The oil tank of a forging manipulator faces the aisle, where bars and trucks pass. Its outer wall is 10 mm mild steel. I want protection for the middle of the wall's forward bay, where a knock would dent it most easily.

With the bay's lower front corner as datum, the wall is free for 875 mm along and 1,130 mm up; an end wall supports it at the front over the whole height, and a baffle at the rear up to 780 mm. A stiffening band covers the lowest 80 mm outside. Hydraulic hoses hang about 50 mm in front of the wall and must not touch the new piece at rest.

The tank must stay oil-tight, so no holes through the wall. Six tanks are built each year.

A welded doubling plate needs no holes in the tank. It is S235, like the wall, so the weld is a simple one, and it is cut from 10 mm plate. Where it lies, the steel is twice as thick, and about 40 mm remains to the hoses.

The plate is 600 mm long and 620 mm high. It covers the middle of the bay and stops short of the edges, where the end wall and the baffle already back the wall up. Above the baffle's top, 780 mm up, the rear edge has no such backing, and the strip of wall beside the plate stays 10 mm thick there.

The corners have a radius of 150 mm. The welder can run one fillet round the whole edge without stopping at a sharp corner, and the closed seam keeps water out from behind. The plate has no holes or folds, so cutting, welding and painting finish it.

The part in OpenSCAD (millimetres):

```openscad
// Tank cover. The origin is the plate's middle, which lies 540 along and 570 up
// from the bay's lower front corner; x runs to the rear, y up and z out from the wall.

$fn = 360;

TANK_COVER = [600, 620, 10];
corner_r = 150;

// A plate with rounded corners, centred on the origin.
module plate(size, r) {
    linear_extrude(height = size[2], center = true)
        hull()
            for (x = [-1, 1], y = [-1, 1])
                translate([x * (size[0] / 2 - r), y * (size[1] / 2 - r)])
                    circle(r);
}

plate(TANK_COVER, corner_r);
```
